Behind the toothed arm of an air piston, a slide must keep the arm from being pushed against the cylinder wall. The cylinder's radius is 20 mm. Measured from its axis, the arm's back has a flat at 18.1 mm, 13.4 mm wide, with a step 1.4 mm deep along each side; the notch it lies in is 8 mm long in the direction of travel. The arm presses outwards on the slide with up to 760 N when the valve sticks at 8 bar, and the slide travels 14.1 mm each way over hard-anodised aluminium with grease. It should go on by hand, without tools. Plan for 10,000 a year.

Greased nylon slides well on hard anodising, and a small piece like this, 10,000 times a year, is a plain moulding in PA6.

The outer face follows the cylinder at a radius of 19.9 mm, so it has 0.1 mm of play and bears over its whole face. At 16 mm wide and 7.8 mm long, the pressure is 760 / 125 = 6 MPa. The middle is 1.8 mm thick over the arm's flat.

Two lips, 1.2 mm thick and 1.1 mm deep, straddle the flat with 0.1 mm on each side and stop it from moving sideways. The notch's ends carry it along, with 0.1 mm to spare at each. It needs no fastener: once the piston is in the cylinder, the wall holds it down.

The part in CadQuery (millimetres):

```python
"""Piston guide."""

import math

import cadquery as cq

CYLINDER_D = 40
RACK_W = 16
GUIDE_L = 8
GUIDE_FLOOR = 18.1
GUIDE_LIP = 1.1
GUIDE_LIP_T = 1.2
RUNNING = 0.2

radius = (CYLINDER_D - RUNNING) / 2
half_w = RACK_W / 2
slot_half_w = half_w - GUIDE_LIP_T
lip_y = GUIDE_FLOOR - GUIDE_LIP
corner_y = math.sqrt(radius**2 - half_w**2)

guide = (
    cq.Workplane("YZ")
    .moveTo(lip_y, -half_w)
    .lineTo(corner_y, -half_w)
    .threePointArc((radius, 0), (corner_y, half_w))
    .lineTo(lip_y, half_w)
    .lineTo(lip_y, slot_half_w)
    .lineTo(GUIDE_FLOOR, slot_half_w)
    .lineTo(GUIDE_FLOOR, -slot_half_w)
    .lineTo(lip_y, -slot_half_w)
    .close()
    .extrude(GUIDE_L / 2 - 0.1, both=True)
)

result = guide
```
